Each driven wheel of an indoor robot has its motor inside the hub. This standing axle carries wheel and stator.

Along the axis, z = 0 is the hub's open face and outward is positive:
- The suspension arm reaches from z = −65 to −15. It grips the axle in a slot 15 mm wide, between flat faces 13 mm apart.
- Bearings 6002 (15 mm bore, 9 mm wide) sit at −7 to 2 and 37 to 46. Their outer rings turn. A 1 mm spring washer fills 2 to 3.
- The stator has an 18 mm bore from 15 to 31 and a slot for a 6 mm key, centred at 24.
- The motor's 6 mm lead must leave toward the arm without touching turning parts. Its wires start near z = 9, and an oval rubber grommet, 9 × 6 mm outside, guards them where they enter the axle.
- The tyre carries 158 N at z = 21; allow double. Peak torque is 13 N m.

400 a year.

The lead decides the shape: it has to go through the middle of the axle. A 7 mm bore runs from the inner end to z = 14, and a side slot at z = 9 lets the wires in. The bore stops short of the keyway, which leaves the section under the key solid. The lead flexes at the bore's inner mouth as the arm swings, and a square edge there could chafe its sheath, so I round that edge to 1 mm. This still leaves 2 mm of steel between the mouth and each flat.

I turn the axle from C45, mill flats, keyway and slot, and grind the three seats. A 20 mm collar from 3 to 15 locates the spring washer on one side and the stator on the other. The bearing journals are 14.99 mm, a slip fit, as the inner rings stand still. The stator seat is 18.035 mm, a press fit that shares the torque with the key.

The weakest section is where the flats end: 316 N × 36 mm = 11.4 N m on about 286 mm³, or 40 MPa. The peak torque twists the same section with about 28 MPa of shear, which makes √(40² + 3 × 28²) = 63 MPa together. C45 carries that easily.

The model, in CadQuery:

```python
"""Axle."""

from math import radians, tan
import cadquery as cq

WHEEL_X = 170
HUB_DEPTH = 37
COVER_T = 3
JOURNAL_D = 15
BEARING_W = 9
WAVE_GAP = 1
AXLE_END, AXLE_AF, AXLE_BORE, COLLAR_D, COLLAR_END, SEAT_D = -52, 13, 7, 20, 15, 18
JOURNAL_FIT, SEAT_FIT, TAIL_D = JOURNAL_D - 0.01, SEAT_D + 0.035, JOURNAL_D - 0.1  # g6 for the standing inner rings, s6 for the stator
KEY, KEY_Z, KEYWAY_DEPTH = (14, 6), 24, 3.5  # DIN 6885 A 6 x 6 x 14
LEAD_SLOT = (9, 6)
LEAD_SLOT_Z = 9
MOUTH_R = 1  # the lead flexes over the bore's inner mouth
CASTER_X = 130
CARRIER_W = 50
CARRIER_SIDE = CARRIER_W / 2


def turned(*outline):
    """A round piece, from the (diameter, z) corners of half its section."""
    return (
        cq.Workplane("XZ")
        .polyline([(d / 2, z) for d, z in outline])
        .close()
        .revolve(360, (0, 0, 0), (0, 1, 0))
    )


FLAT_END, INNER_BEARING = CASTER_X + CARRIER_SIDE - WHEEL_X, COVER_T - WAVE_GAP - BEARING_W
AXLE_TIP, BORE_END, BORE_POINT = HUB_DEPTH + BEARING_W, COLLAR_END - 1, AXLE_BORE / 2 * tan(radians(20))
JOURNAL_END = INNER_BEARING - 1
AXLE_TAIL = [(TAIL_D - 1, AXLE_END), (TAIL_D, AXLE_END + 0.5), (TAIL_D, JOURNAL_END - 0.5), (JOURNAL_FIT, JOURNAL_END),
             (JOURNAL_FIT, COVER_T), (COLLAR_D, COVER_T)]
AXLE_NOSE = [(JOURNAL_D - 1, AXLE_TIP), (JOURNAL_FIT, AXLE_TIP - 0.5), (JOURNAL_FIT, HUB_DEPTH), (SEAT_D - 0.6, HUB_DEPTH),
             (SEAT_FIT, HUB_DEPTH - 0.3), (SEAT_FIT, COLLAR_END), (COLLAR_D, COLLAR_END)]

part = turned((AXLE_BORE, AXLE_END), *AXLE_TAIL, *AXLE_NOSE[::-1], (0, AXLE_TIP), (0, BORE_END + BORE_POINT), (AXLE_BORE, BORE_END))
part = part.faces("<Z").edges(cq.selectors.RadiusNthSelector(0)).fillet(MOUTH_R)

flats = (
    cq.Workplane("XY", origin=(0, 0, AXLE_END))
    .pushPoints([(s * (AXLE_AF + 4) / 2, 0) for s in (1, -1)])
    .rect(4, 2 * JOURNAL_D)
    .extrude(FLAT_END - AXLE_END)
)
keyway = (
    cq.Workplane("YZ")
    .workplane(offset=SEAT_D / 2 - KEYWAY_DEPTH)
    .center(0, KEY_Z)
    .slot2D(*KEY, angle=90)
    .extrude(SEAT_D)
)
lead_slot = (
    cq.Workplane("YZ")
    .center(0, LEAD_SLOT_Z)
    .slot2D(*LEAD_SLOT, angle=90)
    .extrude(COLLAR_D)
)

result = part.cut(flats).cut(keyway).cut(lead_slot)
```
